Mains voltage arrives at three open screw terminals on the back of an induction heater's cabinet, and a guard has to keep fingers off them to IP20 and hold the supply cord, whose weight is about 11 N. The terminal block is 72 mm wide, 26 high and stands 22 mm off the panel; from its centre, M4 threads in the earthed panel lie 48 mm to either side and 25 mm below. The cord, 17 mm thick with three cores of 10 mm², comes from below through an M25 gland of 30 mm across flats, and its stiff cores must spread to terminals 16 mm apart; 65 mm are free to each side of the block's centre, 100 below it, 60 above it and 150 behind the panel, for 1,000 machines a year in dry workshops.

A five-sided box over the terminals keeps fingers out and gives the gland a wall. I make it from 1.2 mm DC01 steel, laser-cut, bent and powder coated, because 1,000 a year would hardly pay for a mould.

It measures 80 x 100 x 44 mm. Inside it is 77.6 mm wide and clears the block by 2.8 mm a side. Most of its height lies below the block, where 61 mm are left for the stiff cores to fan out.

The gland's 25.3 mm hole is in the lower wall, so the cord hangs straight down. It lies 22 mm from the panel, and the gland's corners, 30 / cos 30° = 34.6 mm across, fit into the depth. All three cores share this hole, so their fields cancel and the steel stays cool.

Two ears with 4.5 mm holes stand outside the box, where a screwdriver reaches them. A live core that came loose could touch the steel, so the hood must be earthed: under each screw's head goes a toothed washer, which bites through the powder coat, and the screw leads on to the panel's thread, which is kept free of paint. The walls are not welded at the corners, since the gaps there are far too narrow for a finger.

The model, in build123d:

```python
"""Terminal hood. x runs across, y up and z away from the panel, whose face lies at z = 0; the origin lies 25 below the terminal block's centre."""

import math
from build123d import *

CORNER_GAP = 0.5
CLEAR = {3: 3.4, 4: 4.5, 5: 5.5, 6: 6.6, 8: 9}
NECK_HOLE = {6: 6.2, 8: 8.2, 12: 12.2, 16: 16.2, 20: 20.3, 25: 25.3, 27: 27.3}  # for threaded necks, here the gland's
EAR_END = 7
HOOD = (80, 100, 44)
HOOD_SCREWS = 96
HEAD_T = 1.2
ON = (Align.CENTER, Align.CENTER, Align.MIN)
CUT = Mode.SUBTRACT


def front(x, y, z):
    """A place whose own z points along -y, which is down on the hood."""
    return Location(Plane((x, y, z), x_dir=(1, 0, 0), z_dir=(0, -1, 0)))


def pair(spot, apart):
    return [(spot[0] + way * apart / 2, spot[1]) for way in (-1, 1)]


def rod(d, z0, z1, at=((0, 0),), mode=Mode.ADD):
    """Round bosses, or holes, from z0 to z1 at each place."""
    with Locations(*at), Locations((0, 0, z0)):
        Cylinder(d / 2, z1 - z0, align=ON, mode=mode)


def bent(points, radii):
    """A path of straights through the points, with a round bend at each corner."""
    points = [Vector(p) for p in points]
    radii = radii if isinstance(radii, list) else [radii] * (len(points) - 2)
    edges, last = [], points[0]
    for before, corner, after, r in zip(points, points[1:], points[2:], radii):
        come, go = (corner - before).normalized(), (after - corner).normalized()
        reach = r * math.tan(math.radians(come.get_angle(go)) / 2)
        edges += [Edge.make_line(last, corner - come * reach), Edge.make_tangent_arc(corner - come * reach, come, corner + go * reach)]
        last = corner + go * reach
    return Wire([*edges, Edge.make_line(last, points[-1])])


def folded(axis, middle, t, start, end):
    """Sheet along a middle line with square bends of inside radius t, from start to end on the axis.
    The line's points are (y, z) for "x", (x, z) for "y" and (x, y) for "z"."""
    spot = {"x": lambda p, s: Vector(s, p.X, p.Y), "y": lambda p, s: Vector(p.X, s, p.Y), "z": lambda p, s: Vector(p.X, p.Y, s)}[axis]
    middle = [Vector(p) for p in middle]
    normals = [Vector(0, 0, 1).cross(b - a).normalized() for a, b in zip(middle, middle[1:])]
    shifts = [normals[0], *(a + b for a, b in zip(normals, normals[1:])), normals[-1]]
    turns = [a.cross(b).Z for a, b in zip(normals, normals[1:])]
    skins = {way: [spot(p + s * (way * t / 2), start) for p, s in zip(middle, shifts)] for way in (1, -1)}
    edges = [e for way, skin in skins.items() for e in bent(skin, [t * (1.5 - way * turn / 2) for turn in turns]).edges()]
    section = Face(Wire([*edges, *(Edge.make_line(skins[1][k], skins[-1][k]) for k in (0, -1))]))
    extrude(section, end - start, dir=spot(Vector(), 1))


t, (w, h, deep) = HEAD_T, HOOD
x, y, top, ear, relief = (w - t) / 2, (h - t) / 2, deep - t / 2, HOOD_SCREWS / 2 + EAR_END, 2 * t + CORNER_GAP
with BuildPart() as hood:
    folded("y", [(-ear, t / 2), (-x, t / 2), (-x, top), (x, top), (x, t / 2), (ear, t / 2)], t, relief - h / 2, h / 2 - relief)
    folded("x", [(-y, 0), (-y, top), (y, top), (y, 0)], t, relief - w / 2, w / 2 - relief)
    rod(CLEAR[4], 0, t, pair((0, 0), HOOD_SCREWS), CUT)
    rod(NECK_HOLE[25], -t, 0, [front(0, -h / 2, deep / 2)], CUT)

result = hood.part
```
